- A sliding pad between two nested aluminium tubes that raise a robot's torso, dry and without upkeep.
- Inner tube, which carries the pad: 2.5 wall, with two 8 mm holes 26 apart on a level line.
- Outer tube: a flat inner wall, 4.0 from the inner tube when both are centred. The pad enters it over its top rim.
- A shim lies under each pad, 0.5 nominal, picked from 0.1 to 0.9 to suit the tubes. The play across a pair of pads should come to 0.2.
- Room on the face: 65 wide, 26 high.
- Motion: 150 mm strokes at 25 mm/s.
- Load: up to 730 N on one pad when somebody pushes the head.
- 320 a year, all alike and interchangeable.

Acetal slides dry on aluminium and mills cleanly from bar.

The thickness comes from the gap: 4.0, less 0.1 for half the play and 0.5 for the shim, leaves 3.4. Since the shims take up the scatter, every pad is the same and a spare fits any robot.

The face is 44 x 22. A 1 mm chamfer all round leads it over the outer tube's rim and leaves 42 x 20 = 840 mm² in contact, so 730 N presses with 0.9 MPa.

Two pegs of 8.08 mm press into the 8 mm holes. They are 3 long. On the thickest shim 2.1 still stands in the wall, and on the thinnest they come through by 0.4. Friction of 0.25 drags with 183 N, or 183 / (2 x 8 x 2.1) = 5.4 MPa on the pegs. The outer tube keeps them from backing out.

CAD program (OpenSCAD, mm):

```openscad
// Lift slider.

$fn = 96;

SIDES = [1, -1];

TUBE_WALL = 2.5;
SLIDER = [44, 22, 3.4];
SLIDER_R = 4;
PEG_D = 8;
PEG_PITCH = 26;
SLIDER_LEAD = 1;
SHIM_T = 0.5;
PEG_L = SHIM_T + TUBE_WALL;
eps = 0.01;

// A plate with round corners and a chamfer around its top.
module plate(size, r, lead) {
    hull()
        for (x = SIDES, y = SIDES)
            translate([x * (size[0] / 2 - r), y * (size[1] / 2 - r), 0]) {
                cylinder(r = r, h = size[2] - lead);
                translate([0, 0, size[2] - lead])
                    cylinder(r1 = r, r2 = r - lead, h = lead);
            }
}

union() {
    plate(SLIDER, SLIDER_R, SLIDER_LEAD);  // the chamfer leads it into the outer tube

    for (s = SIDES)
        translate([s * PEG_PITCH / 2, 0, -PEG_L])
            cylinder(d = PEG_D + 0.08, h = PEG_L + eps);
}
```
